Below the ring of a floor-globe drinks cart, a half hoop runs under the sphere from one side to the other. It ties the ring to the post in the middle and shows a degree scale on both faces, as old globes do.

Measured from the sphere's centre:
- The sphere's radius is 250 mm, and it turns.
- The ring's underside is 9 mm below the centre. On each side, 4 mm wood screws come down through it at radii 268 and 282 and reach up to 32 mm below it.
- At the bottom, a spindle 11.9 mm thick passes through. Its 18 mm collar rests on the hoop 256.8 mm down, and the post's top, 18 mm across, is at 291.8.
- Collar and post squeeze the hoop with 280 N; the post takes any tilting.
- At one end the screws are pulled up with 460 N.

Make it for 1,500 carts a year.

A half circle cut from solid wood would have short grain somewhere along the arc, and would snap there. I rout it from 18 mm birch plywood. The radii are 257 inside, 7 mm clear of the sphere, and 292 outside.

Collar and post need flat seats, so both edges have a flat 0.2 mm deep at the bottom. The 12 mm hole leaves 3 mm of wood on each side, and 2.6 under the scale's 90° line, which is fair only because the post takes the tilting. About 120 mm² lies under the collar: 280 / 120 = 2.3 MPa.

The screws enter the ends in 2.8 mm pilot holes, 33 mm deep. The holes are straight and the hoop curves, so at the bottom the outer one's centre is about 7 mm from the edge. At the pulled end the inner screw holds about 300 N and the outer one 160.

The scale is cut with a V cutter, 0.8 mm wide and 0.4 deep, a line for each degree from 5 to 175. Lines are 5 mm long, 9 at every fifth degree and 16 at every tenth. The long edges have a 1.5 mm round.

CAD program (CadQuery, mm):

```python
"""Lower meridian, drawn upside down: the origin is the sphere's centre, and +y points down to the post."""

import math
import cadquery as cq

RING_T = 18
EASE = 1.5  # round on the edges of boards
MERIDIAN_RO, MERIDIAN_RI, MERIDIAN_T = 292, 257, 18
SEAT = 0.2  # depth of the flats at the poles
TICK_FROM, TICK_R, TICK_W, TICK_DEEP = 5, 260, 0.8, 0.4  # first degree, inner end, width, depth
TICK_L = {10: 16, 5: 9, 1: 5}  # length of every tenth, fifth and single degree
BORE = 12
END_SCREWS = (268, 282)
END_SCREW = (4, 50)
END_PILOT = END_SCREW[1] - RING_T + 1


def drill(d, depth, at=(0, 0, 0)):
    """A blind hole along +y that ends in the drill's point."""
    return (
        cq.Workplane("XY", origin=at)
        .polyline([(0, 0), (d / 2, 0), (d / 2, depth), (0, depth + 0.3 * d)])
        .close()
        .revolve(360, (0, 0), (0, 1))
    )


def pilot(screw):
    return round(0.7 * screw[0], 1)


def meridian_plan(foot):
    """A half ring about the globe's centre that ends `foot` above it, with a flat on each edge at the pole."""
    ro, ri = MERIDIAN_RO, MERIDIAN_RI
    outer_foot, inner_foot = (math.sqrt(r**2 - foot**2) for r in (ro, ri))
    outer_flat, inner_flat = (math.sqrt(r**2 - (r - SEAT)**2) for r in (ro, ri))
    c = math.sqrt(0.5)
    return (
        cq.Workplane("XY", origin=(0, 0, -MERIDIAN_T / 2))
        .moveTo(-outer_foot, foot)
        .threePointArc((-ro * c, ro * c), (-outer_flat, ro - SEAT))
        .lineTo(outer_flat, ro - SEAT)
        .threePointArc((ro * c, ro * c), (outer_foot, foot))
        .lineTo(inner_foot, foot)
        .threePointArc((ri * c, ri * c), (inner_flat, ri - SEAT))
        .lineTo(-inner_flat, ri - SEAT)
        .threePointArc((-ri * c, ri * c), (-inner_foot, foot))
        .close()
    )


def tick_length(degree):
    return next(length for every, length in TICK_L.items() if degree % every == 0)


def engraved(meridian):
    """Cuts the degree scale into both faces."""
    ticks = []
    on_face = cq.Location((TICK_R, -TICK_W / 2, MERIDIAN_T / 2), (1, 0, 0), -90)
    for degree in range(TICK_FROM, 181 - TICK_FROM):
        length = tick_length(degree)
        groove = cq.Solid.makeWedge(
            length, TICK_DEEP, TICK_W, TICK_DEEP, TICK_W / 2, length - TICK_DEEP, TICK_W / 2
        )
        turn = cq.Location((0, 0, 0), (0, 0, 1), degree)
        for face in (0, 180):
            ticks.append(groove.moved(turn * cq.Location((0, 0, 0), (1, 0, 0), face) * on_face))
    return meridian.cut(cq.Compound.makeCompound(ticks))


lower = meridian_plan(RING_T / 2).extrude(MERIDIAN_T).faces("|Z").edges().fillet(EASE)
lower = lower.cut(cq.Workplane("XZ").circle(BORE / 2).extrude(-MERIDIAN_RO))
for x in (side * r for side in (-1, 1) for r in END_SCREWS):
    lower = lower.cut(drill(pilot(END_SCREW), END_PILOT, (x, RING_T / 2, 0)))

result = engraved(lower)
```
